A height-adjustable column has an inner profile that slides in an outer one, with balls rising through the middle. This piece guides the inner profile's lower end. Datum: ball axis, x forward, mm.

- Inner profile above: M3 threads at (-37.4, ±22.9) and (21.9, ±19.9).
- Outer profile's inside, anodised: x -43 to 28.5, half width 33.5, and 26.5 ahead of x 8.5. Screw ports, 7 across, at (-40.3, ±30.8) and (5.8, ±30.8). On one side a rib at x -23 to -13 stands in to y 30.8.
- A fixed 44 mm ball tube runs through; at assembly the piece is lowered over its end.
- A 47 mm tube with a 0.8 wall ends in the piece from above.
- Travel 200, by hand, dry. At both ends a screw tip at x -18, reaching in to about y 27, must stop it.
- Loads: 100 N sideways, 31 N on the stops.
- 2,000 a year.

It slides dry on anodised aluminium, so I choose acetal, moulded as a flat plate 4 mm thick. The outline follows the outer profile with 0.25 mm of play and steps around the four screw ports.

On the ribbed side, where the least edge bears, about 22 x 4 mm carries the 100 N. That is roughly 1 MPa, which acetal takes easily.

A notch clears the rib but goes no deeper than y 30.5. The stop screws' tips reach past that, so the plate itself lands on them at both ends of the travel.

The central hole is 45 mm, which leaves 0.5 mm a side round the fixed tube. A 45 degree cone, 1.2 mm deep, opens it to 47.4 mm underneath and finds the tube's end at assembly. From above, a recess 47.4 mm wide and 2 mm deep seats the other tube. Four 3.4 mm holes take the screws.

The part in build123d (millimetres):

```python
"""Slide plug."""

import math
from build123d import *

DRAFT, FINE = 1, 0.6  # degrees: on walls; on bosses, ribs and bores
CLEAR_3 = 3.4
PLUG_LEAD = 1.2
PROFILE_WALL, SCREW_RIB, SCREW_RIB_X = 1.5, 4.2, (-23, -13)  # the outer profile's wall on the +y side is thicker where it is tapped
LOWER_REAR = -44.5
LOWER_FRONT = 30
LOWER_Y = 35
LOWER_NOSE_Y = 28
PLUG_T = 4
UPPER_PORTS = [(-37.4, -22.9), (-37.4, 22.9), (21.9, -19.9), (21.9, 19.9)]
LOWER_LINER = (44, 1)
UPPER_LINER = (47, 0.8)
LINER_SINK = 2
ADD = Mode.ADD
CUT = Mode.SUBTRACT
UP = (Align.CENTER, Align.CENTER, Align.MIN)


def outline(*corners):
    """A polygon; a corner (x, y, radius) is rounded."""
    with BuildSketch() as sketch:
        Polygon(*[c[:2] for c in corners], align=None)
        for radius in {c[2] for c in corners if len(c) > 2 and c[2]}:
            fillet([v for v in sketch.vertices() if any(c[2:] == (radius,) and math.dist(c[:2], (v.X, v.Y)) < 1e-6 for c in corners)], radius)
    face = sketch.face()
    return face if face.normal_at().Z > 0 else -face


def symmetric(*half):
    """An outline from its corners on one side of the x axis."""
    return outline(*half, *[(c[0], -c[1], *c[2:]) for c in half[::-1] if c[1]])


def oblong(x0, x1, y0, y1, radius=0):
    return outline((x0, y0, radius), (x1, y0, radius), (x1, y1, radius), (x0, y1, radius))


def lean(height, draft=DRAFT):
    """How far a drafted wall leans over that height."""
    return height * math.tan(math.radians(draft))


def rise(profile, z0, z1, mode=ADD, draft=DRAFT, plane=Plane.XY):
    """Extrudes a profile from z0 to z1; it narrows toward z1 by the draft."""
    way = (0, 0, abs(z1 - z0))
    solid = Solid.extrude_taper(profile, way, draft) if draft else Solid.extrude(profile, way)
    add(plane.location * Pos(0, 0, z0) * (solid if z1 > z0 else solid.mirror(Plane.XY)), mode=mode)


def posts(places, d, tip, root, mode=ADD, draft=FINE, plane=Plane.XY):
    """Drafted bosses or cored holes, d across at the tip and wider toward the root."""
    length = abs(root - tip)
    with Locations(*[plane.location * Location((x, y, tip), (0 if root > tip else 180, 0, 0)) for x, y in places]):
        Cone(d / 2, d / 2 + lean(length, draft), length, align=UP, mode=mode)


def rounds(places, d, z0, z1, mode=ADD, plane=Plane.XY):
    with Locations(*[plane.location * Pos(x, y, min(z0, z1)) for x, y in places]):
        Cylinder(d / 2, abs(z1 - z0), align=UP, mode=mode)


def holes(places, d, z0, z1, plane=Plane.XY):
    rounds(places, d, z0, z1, CUT, plane)


gap = PROFILE_WALL + 0.25
rear, front, step = LOWER_REAR + gap, LOWER_FRONT - gap, LOWER_NOSE_Y - gap
with BuildPart() as plug:
    rise(symmetric((rear, -26.9, 1), (-35.5, -26.9, 1), (-35.5, gap - LOWER_Y, 2), (1, gap - LOWER_Y, 2), (1, -step, 1), (front, -step, 12 - gap)), 0, PLUG_T, draft=0)
    rise(oblong(SCREW_RIB_X[0] - 0.4, SCREW_RIB_X[1] + 0.4, LOWER_Y - SCREW_RIB - 0.3, LOWER_Y, 1), 0, PLUG_T, CUT, 0)
    holes([(0, 0)], LOWER_LINER[0] + 1, 0, PLUG_T)
    posts([(0, 0)], LOWER_LINER[0] + 1, PLUG_LEAD, 0, CUT, 45)
    holes([(0, 0)], UPPER_LINER[0] + 0.4, PLUG_T - LINER_SINK, PLUG_T)
    holes(UPPER_PORTS, CLEAR_3, 0, PLUG_T)

result = plug.part
```
